An operator has to see how high the pellets stand in a bin, through an upright window in its sheet wall. The opening is 126 mm wide and 563 mm high with half-round ends, and its centre is the datum. Round it the wall has twelve holes for M5 screws: five pairs, 76 mm to each side and 105 mm apart in height, and one at each end, 295 mm up and down. The flat of the wall is about 235 mm wide. A soft gasket lies between wall and pane.

Pellets press on the pane with up to 3.3 kPa and it may get 60 °C warmer than on the day it was fitted. Make it safe against knocks. 120 a year.

Clear polycarbonate takes knocks that would break glass, and it can be routed from sheet with no tooling. The outline follows the opening with 27 mm of overlap all round, 180 by 617 mm with round ends. The screws then sit midway between the opening's edge and the pane's.

Heat decides the holes. Polycarbonate grows about 53 millionths per degree more than steel. Over 60 degrees and the 295 mm from the centre to an end screw, that is 0.94 mm. The holes are 7 mm for M5 screws, which gives 1 mm each way, so the pane can grow without pulling on its screws.

It is 5 mm thick. Between screw lines 152 mm apart, 3.3 kPa bends it by about 1 mm at little more than 2 MPa.

The model, in CadQuery:

```python
"""Corner pane."""

import cadquery as cq

PANE = 5
CORNER_WINDOW = ((126, 563), (180, 617), (152, 105, 590))

window = CORNER_WINDOW
t = PANE
width, length = window[1]
across, pitch, ends = window[2]

result = (
    cq.Workplane("XY")
    .slot2D(length, width, 90)
    .extrude(t)
    .faces(">Z")
    .workplane(origin=(0, 0, 0))
    .rarray(across, pitch, 2, 5)
    .hole(7)  # room for the plastic to grow
    .rarray(1, ends, 1, 2)
    .hole(7)
)
```
